The lid over a robotic mower's keys turns on two posts that stand on the plastic shell. Please design the post.

Take the floor of its socket as zero height. The socket is round, 8.1 mm across at the floor and 12 mm deep; its floor is 3 mm thick with a 4.4 mm hole, open from below. The hinge pin, 3 mm across and 16 mm long, lies level at 29.5 mm and must stay fixed in the post while the lid turns on its ends. Two lugs of the lid run beside the post with 8.8 mm between them, and the lid's underside passes 7 mm above the pin.

When the lid is open at 96°, its heel rests on the front of the post between 16 and 24 mm. A hand pushing the open lid further with 20 N puts 1.9 N m into each post at the socket's mouth. Rain gets in. Two per machine, 6,000 a year.

The post is the lid's end stop as well as its bearing, so bending sizes it. At 8 across with an M4 thread in its foot, the section modulus is 47 mm³. 1.9 N m gives 40 MPa, well under the 240 at which 6061-T6 yields. A moulded post of that size would creep under such pushes.

It is turned from bar and anodised against rain. A diameter of 8 fits the socket and leaves 0.4 to each lug.

The thread is 9 deep, in a hole drilled to 12.5, and takes a screw from below through the socket's floor. The socket holds the post upright and the screw only pulls it down.

The cross hole at 29.5 is reamed to 2.98, so a 3 mm pin presses in and stays. The top ends 3.5 above the pin, with a chamfer of 1, half of the room under the lid.

CAD program (FreeCAD, mm):

```python
"""Hinge post."""

import FreeCAD as App
import Part
from FreeCAD import Vector

HINGE_POST_FOOT, HINGE_POST_TOP, HINGE_POST_HOLE = 260, 3.5, (9, 12.5)  # floor of its socket; top above the pin; depth tapped and drilled
HINGE_BORES = (2.98, 2.97)
HINGE_Z = 289.5
HINGE_POST = 8


eye, (tapped, drilled) = HINGE_Z - HINGE_POST_FOOT, HINGE_POST_HOLE
r, top = HINGE_POST / 2, eye + HINGE_POST_TOP

pillar = Part.makeCylinder(r, top - 1).fuse(Part.makeCone(r, r - 1, 1, Vector(0, 0, top - 1)))
pillar = pillar.cut(Part.makeCylinder(2, tapped))
pillar = pillar.cut(Part.makeCylinder(1.65, drilled).fuse(Part.makeCone(1.65, 0, 1, Vector(0, 0, drilled))))
pillar = pillar.cut(Part.makeCylinder(HINGE_BORES[0] / 2, 18, Vector(0, -9, eye), Vector(0, 1, 0)))

result = pillar.removeSplitter()
Part.show(result)
```
